The user raises the speed of a handheld mains homogenizer by pressing this part with a thumb. It passes the push to a small switch on a board behind the front panel.

Heights are measured forward from the board's front face, on the switch's axis.
- Switch: body to 3.5 mm; round stem 3.5 mm in diameter, ending at 9.5 mm. It travels 0.25 mm and clicks at 3.2 N; expect 4 N at its stop.
- Panel: a 9.1 mm round opening. Its outer face is at 11.4 mm and falls away at about 8 degrees toward the drive's side.
- Behind the opening, a space 10.4 mm across is free up to 8 mm.
- The part must not come out through the panel.
- The board is live and the drive has no earth, so nothing may give a straight way in to it.
- A resistor behind the part warms it to an estimated 76 °C, still to be measured.
- The face is wiped, and must show its function.
- 3,000 a year.

This is a push button that also covers a hole in front of live parts, so it has to be insulating and flame-retardant. I mould it in ABS V0. The estimated 76 °C leaves that plastic little margin, so the temperature must be measured on the first drives. For the thumb it is already 6 °C too hot: the usual limit for plastic that is pressed on purpose on laboratory equipment is 70 °C. The heat comes from the board, so I ask the board's designer to move the resistor away from the key or make it give off less heat, so that the key runs at least 6 °C cooler. The key keeps its shape either way. The measurement must then show 70 °C or below on the key's face.

The body is 8.6 mm across, which leaves about 0.3 mm round it in the opening. A flange behind the panel, 10 mm across and 1.4 mm thick, covers that gap and keeps the key from coming out.

A blind socket, 3 mm deep and 3.44 mm in diameter, pushes on to the 3.5 mm stem. The stem is round, so only this 0.06 mm of interference keeps the mark upright. Under the mark, at least 1.2 mm of plastic closes the socket.

The face is 4.8 mm above the key's foot at its centre and slopes by 8 degrees, so it lies nearly flush with the panel. The plus is sunk 0.3 mm, so wiping can't take it off as it could a print. The sides taper slightly for release from the mould.

The model, in FreeCAD:

```python
"""Plus key.

z = 0 is the key's foot, 6.5 mm in front of the board's front face; z points
out of the panel, y up, and -x toward the drive's side.
BOARD_Y (the board's back) and KEY_Y (the foot) count from the drive's axis.
"""

import FreeCAD as App
import Part
from FreeCAD import Vector

KEY_D = 8.6
KEY_H = 4.8
KEY_Y = 17.5
KEY_TILT = 8
TACT_H = 9.5
TACT_STEM = 3.5
KEY_FLANGE = 0.7
BOARD_T = 1.6
BOARD_Y = 9.4
side = -1

key = Part.makeCone(KEY_D / 2, KEY_D / 2 - 0.1, 2 * KEY_H)
face = App.Placement(Vector(0, 0, KEY_H), App.Rotation(Vector(0, 1, 0), side * KEY_TILT))
above = Part.makeBox(4 * KEY_D, 4 * KEY_D, 4 * KEY_H, Vector(-2 * KEY_D, -2 * KEY_D, 0))
key = key.cut(above.transformed(face.toMatrix())).Solids[0]
rim = [e for e in key.Edges if e.BoundBox.ZMin > KEY_H / 2]
key = key.makeFillet(0.6, rim)

# one bar alone is a minus; side = -1, as here, adds the second bar of the plus
bar = Part.makePlane(5, 1, Vector(-2.5, -0.5, 0)).transformed(face.toMatrix())
sign = bar.extrude(Vector(0, 0, -0.3))
if side < 0:
    bar = Part.makePlane(1, 5, Vector(-0.5, -2.5, 0)).transformed(face.toMatrix())
    sign = sign.fuse(bar.extrude(Vector(0, 0, -0.3))).removeSplitter()
key = key.cut(sign)

key = key.fuse(Part.makeCylinder(KEY_D / 2 + KEY_FLANGE, 1.4)).removeSplitter()
key = key.cut(Part.makeCylinder(TACT_STEM / 2 - 0.03, BOARD_Y + BOARD_T + TACT_H - KEY_Y))

result = key
Part.show(result)
```
